Between a die spring and the adjusting screw above it we need a small piece that centres on the spring and lets the screw's tip slide. It belongs to the sprung ankle of a walking exoskeleton.

The spring's upper end is the datum. The spring is 20 mm outside and 10 mm inside. The screw is M8; its flat tip, 6 mm across, stands 2 mm above the datum. As the ankle tilts 10 degrees, the tip wanders up to 2.5 mm sideways. Inside the spring stands a fixed post, 9.5 mm in diameter, with its top 11.7 mm below the datum. When the screw is driven 6.7 mm down, the piece must land on that post and make the ankle rigid.

It then takes 6.4 kN from the screw, of which 5.5 go into the post. It sees millions of steps, a little grease and some damp. Quantity: 400 a year.

Two heights are given at once: the screw's tip bears 2 mm above the spring, and the post must be met after 6.7 mm. So the spigot is 11.7 − 6.7 = 5 mm long. At 9.5 mm diameter it centres in the spring's 10 mm bore.

The flange is 17 mm across. It covers most of the spring's end coil and stays inside the coil's outer edge. It is 4 mm high, with a recess 13.5 mm wide and 2 deep. An 8 mm screw can wander 2.75 mm either way in that before it touches the rim, so it slides freely through the whole tilt but can't slip off.

Stainless 303 is turned from bar and needs no plating that the sliding tip would wear through. On the post, 5.5 kN bears on the spigot's 8.5 mm end face, inside its chamfer, at 97 MPa. Under the screw's 6 mm tip it is 226 MPa, near soft 303's yield; to be tested.

CAD program (CadQuery, mm):

```python
"""Spring cap."""

import cadquery as cq

SPRING_D = 20
POST_D = 9.5

result = (
    cq.Workplane("XY", origin=(0, 0, -5))
    .circle(POST_D / 2)
    .extrude(5)
    .faces(">Z")
    .workplane()
    .circle((SPRING_D - 3) / 2)
    .extrude(4)
    .faces("<Z or >Z")
    .edges()
    .chamfer(0.5)
    .faces(">Z")
    .workplane()
    .hole(13.5, 2)
)
```
